On a welding table, one upright carries everything that turns and steadies the work.
Datum: middle of its lower end; x towards the work, y rearward, z up, in mm.
- Below: a foot plate. On top: a closing plate.
- In front: a drive housing, x -172 to +40, up to z 541, fixed to a flat face at y -102.
- At the right: a 150 x 250 pad for a long beam, centred at y 11, z 359, on a face at x +178.
- Work axis: z 359, y -340. It brings 1,250 N of weight, centred up to x +420, and up to 700 N·m of torque about x.
- A 10 mm motor cable and a 16 mm welding cable enter from the housing at x -108, z 359 and z 224, and leave at the rear at z 56, x -57 and x +3. Their bushes need 25 mm holes.
- The work must not move visibly when the drive reverses.
- 120 a year.

Two flat faces at right angles, a hollow for cables and high stiffness in twist: a rectangular tube offers all three. I take S235, 355.6 x 203.2 x 6.35 mm, sawn to 551 mm, which leaves 10 mm above the housing for its weld.

The long side faces forward. It takes the full width of the drive housing and still brings the right-hand face out to x +178, where the beam's pad sits.

Weight and torque add up to 1,250 N x 0.34 m + 700 = 1,125 N·m about x. With a section modulus of about 503,000 mm³ that is 2 MPa, and at the axis's height the tube bends by less than 0.01 mm. The work's overhang to the right, 1,250 N x 0.42 m on 682,000 mm³, adds less than 1 MPa. The faces set its size, and the strength comes free.

The cables run inside, away from spatter. Four 25 mm holes, two in front and two at the rear, are drilled before welding, as the drive housing then covers the front pair.

The part in build123d (millimetres):

```python
"""Column."""

import math
from dataclasses import dataclass
from build123d import *

ARM_Z = 1172
RING_FIT = 0.01
FLAT = 0.5
RING_SLIP, WAVE_HEIGHT = 0.01, 1  # play of a motor's rear bearing in its H7 seat, fitted height of the wave washer behind it


@dataclass(frozen=True)
class Motor:
    """A frameless servo kit in its housing. The flange's face is z = 0, the shaft points to +z."""
    flange: float
    flange_t: float
    circle: float
    screw: float
    body: float
    stator: float
    stator_bore: float
    stack: float
    bearing: tuple  # bore, outside, width
    lip: float
    seat: float  # of the magnet ring
    shaft_out: float
    shaft_bore: float
    brake: tuple  # diameter, length
    encoder: float
    rear_circle: float
    rear_screw: tuple
    spigot: float
    tail: float  # the winding's own lead, to the socket on the encoder
    cable: float  # the loom from there on
    plug: tuple
    press: float = 0  # interference of the brake's hub on the shaft
    collar: float = 0  # of the end shield, behind the housing
    shield_screw: tuple = ()  # three hold the end shield, through the housing's wall
    set_screw: tuple = ()  # of a pulley
    end_screw: tuple = ()  # of an input shaft
    wave: tuple = ()  # the wave washer's free height, and its newtons as fitted

    journal = property(lambda m: m.bearing[0] + RING_FIT)
    flat = property(lambda m: m.bearing[0] / 2 - FLAT)
    rear_seat = property(lambda m: m.bearing[1] + RING_SLIP)
    stator_z = property(lambda m: -m.lip - m.bearing[2] - 1.5)
    shield_z = property(lambda m: m.stator_z - m.stack - 1.5)
    washer_z = property(lambda m: m.shield_z - m.bearing[2] - WAVE_HEIGHT)
    housing_z = property(lambda m: m.brake_z + m.collar)
    brake_z = property(lambda m: m.shield_z - m.bearing[2] - 2)
    encoder_z = property(lambda m: m.brake_z - m.brake[1])
    end_z = property(lambda m: m.encoder_z - m.encoder)


@dataclass(frozen=True)
class Gear:
    """A reducer with its output bearing. The output's face is z = 0, the input side is +z."""
    flange: float
    flange_t: float
    circle: float
    screw: float
    count: int
    body: float
    length: float
    output: float
    out_circle: float
    out_screw: float
    out_count: int
    dowel: tuple  # diameter and length of the two that drive the link
    motor: Motor
    back: float  # wall of the case on the input side
    hollow: float = 0  # seat of the guard tube
    tube: tuple = ()  # the guard tube's stock: diameter, wall
    sleeve: float = 0  # the output's own hollow shaft, hardened and ground, on which the inner seal runs
    dowel_play: float = 0.06  # in the output's holes; its pilot centres the link
    cup: tuple = ()  # of a built-in type: the flexspline's diameter and length, the width of its teeth, and the case's bore round it

    way = property(lambda g: g.tube[0] - 2 * g.tube[1])


THICK = 6.35
FOOT_PLATE = 15
SEAT_PLATE = 18
SHIM = 1  # under each screw of the arm's pad, the column and the beam: it takes up what welding has moved
POST = (88.9, 88.9, 3.2)
TABLE_Z = 910
WORK_Y, WORK_Z, FACEPLATE, FACE_X = 600, 1285, (460, 16), -479
COLUMN = (355.6, 203.2, THICK)
COLUMN_X = -365
COLUMN_Y = 838
HEAD = (150, 364)
SERVO = Motor(80, 10, 90, 5, 80, 0, 0, 140, (19, 0, 0), 0, 0, 30, 0, (), 0, 0, (), 70, 0, 10, ())  # 750 W; its shaft slides into the reducer
CYCLOID = Gear(190, 15, 175, 8, 6, 160, 55, 130, 110, 8, 6, (12, 24), SERVO, 13, dowel_play=0)
INSULATOR = (140, 6)
BRUSH_R = 135
APRON_HOLE_X = (-600, -540)
LARGE_WAY = 25
DOWN = (Align.CENTER, Align.CENTER, Align.MAX)
HERE = Location()
ADD, CUT = Mode.ADD, Mode.SUBTRACT


def facing(point, normal, x_dir=None):
    return Plane(point, x_dir=x_dir, z_dir=normal).location


def holes(places, d, depth, above=0):
    with Locations(*[at * Pos(0, 0, above) for at in places]):
        Cylinder(d / 2, depth + above, align=DOWN, mode=CUT)


def outline(points, radius=0):
    with BuildSketch(mode=Mode.PRIVATE) as sketch:
        Polygon(*points, align=None)
        if radius:
            fillet(sketch.vertices(), radius)
    return sketch.sketch.face()


def rectangle(width, depth, radius=0):
    return outline([(-width / 2, -depth / 2), (width / 2, -depth / 2), (width / 2, depth / 2), (-width / 2, depth / 2)], radius)


def prism(face, z0, z1, at=HERE, mode=ADD, taper=0):
    face = at * Pos(0, 0, z0) * face
    way = Plane(at).z_dir * math.copysign(1, z1 - z0)
    extrude(face if face.normal_at().dot(way) > 0 else -face, abs(z1 - z0), taper=taper, mode=mode)


EX = Vector(1, 0, 0)
EY = Vector(0, 1, 0)
DECK_Z = ARM_Z - SEAT_PLATE - SHIM


def along_x(*point):
    return facing(point, EX, EY)


COLUMN_Z = TABLE_Z + SHIM + FOOT_PLATE
COLUMN_AT = Pos(COLUMN_X - COLUMN[0] / 2, COLUMN_Y + COLUMN[1] / 2, COLUMN_Z)
COLUMN_H = WORK_Z + HEAD[1] / 2 + 10 - COLUMN_Z
WORK_AT = along_x(0, WORK_Y, WORK_Z)  # z along the work axis, x toward the rear
FACEPLATE_AT = WORK_AT * Pos(0, 0, FACE_X - FACEPLATE[1])
INSULATOR_AT = FACEPLATE_AT * Pos(0, 0, -INSULATOR[1])
SERVO_AT = INSULATOR_AT * Pos(0, 0, -CYCLOID.length)
APRON_HOLE_Z = (TABLE_Z - 10 + DECK_Z - POST[1]) / 2
COLUMN_WAYS = [*(facing((SERVO_AT.position.X - 95, COLUMN_Y, z), -EY) for z in (WORK_Z, WORK_Z - BRUSH_R)), *(facing((x, COLUMN_Y + COLUMN[1], APRON_HOLE_Z), EY) for x in APRON_HOLE_X)]


def ways(places, d, frame, depth=10):
    holes([frame.inverse() * at for at in places], d, depth)


def corner_r(size):
    return min(2 * size[2], size[2] + 5)


def box_section(size):
    width, height, wall = size
    return Face(rectangle(width, height, corner_r(size)).outer_wire(), [rectangle(width - 2 * wall, height - 2 * wall, corner_r(size) - wall).outer_wire()])


with BuildPart() as column:
    prism(box_section(COLUMN), 0, COLUMN_H)
    ways(COLUMN_WAYS, LARGE_WAY, COLUMN_AT)

result = column.part
```
